Below the nose of a handheld laser welding head, a bracket carries the swivelling guide for the filler wire, which the welder sets over at least 20° and which must then stay put. With the pivot axis as datum, the head's front block has a plate 5 mm thick, whose front face lies 4 mm behind the pivot. Through the plate runs a notch 18 mm wide and 5 mm high, whose roof lies 24 mm above the pivot, with two M2.5 threads in it, 6.5 mm behind the pivot and 6.4 mm to each side of the middle. The guide's flat arm, 4 mm thick and 9 mm wide, laps against the bracket 3 mm to one side of the middle and is squeezed by an M3 × 10 screw over a 0.5 mm spring washer. It bears only the guide and the drag of its liner, works among spatter, and is needed 1,500 times a year.

The bracket is a foot, a strip and an eye, milled in one piece from aluminium 6061-T6 and anodised.

The foot is 17.8 mm wide, so the notch's walls, 0.1 mm away on each side, keep it in the middle while two screws hold it. The walls alone would let it turn by over 2°; the screws, in 2.7 mm holes 12.8 mm apart, limit that to 0.2 / 12.8, or 0.9°. Its front is therefore set flush with the block's before they are tightened. It is 2.5 mm thick. With 2.5 mm screw heads below it, that fills the 5 mm notch and ends level with the block.

The strip is 5 × 7 mm. Its 7 mm width has to pass between the two screw heads, which are 12.8 − 4.5 = 8.3 mm apart. As it starts at the lap face, 3 mm to one side of the middle, it can use only 3 + 6.4 − 2.25 = 7.15 mm of that, and clears the head on the other side by 0.15 mm. It must not be made wider. The same width gives the M3 pivot screw about 5 mm of thread in the eye, enough for a screw that is loosened and tightened often.

Only friction holds the guide's angle. I therefore sink the middle of the lap face by 0.3 mm over a diameter of 6.5 mm. The arm then bears at the rim of the eye, where the same screw force resists more torque.

The model, in CadQuery:

```python
"""Wire bracket."""

import cadquery as cq

BARREL_X = -60.5
INSULATOR_T = 1.5
PLATE_T = 5
PLATE_X = BARREL_X - INSULATOR_T - PLATE_T
PIVOT_X = -71
PIVOT_Z = -37
NOTCH_HALF, NOTCH_Z, FOOT_T, BRACKET_YS, LAP_Y, STRIP_T = 9, -13, 2.5, (-6.4, 6.4), -3, 7
HOLDER_L = 9

EYE_R, STRIP_X, BRACKET_TOP = HOLDER_L / 2, PLATE_X - PIVOT_X, NOTCH_Z - PIVOT_Z

side = (
    cq.Workplane("XZ", origin=(0, LAP_Y, 0))
    .polyline([
        (STRIP_X, BRACKET_TOP), (STRIP_X, EYE_R), (-EYE_R, EYE_R), (-EYE_R, -EYE_R),
        (STRIP_X + PLATE_T, -EYE_R), (STRIP_X + PLATE_T, BRACKET_TOP)])
    .close()
    .extrude(-STRIP_T)
    .edges(cq.selectors.NearestToPointSelector((STRIP_X, LAP_Y + STRIP_T / 2, EYE_R))).fillet(3.1)
    .edges("|Y and <X").fillet(EYE_R - 0.1)
    .edges("|Y and >X and <Z").fillet(8)
    .faces("<Y").workplane(origin=(0, LAP_Y, 0))
    .cboreHole(3, 6.5, 0.3)  # the lap grips at its rim
)

foot = (
    cq.Workplane("XY", origin=(STRIP_X + PLATE_T / 2, 0, BRACKET_TOP))
    .rect(PLATE_T, 2 * (NOTCH_HALF - 0.1))
    .pushPoints([(0, y) for y in BRACKET_YS])
    .circle(2.7 / 2)
    .extrude(-FOOT_T)
)

result = side.union(foot)
```
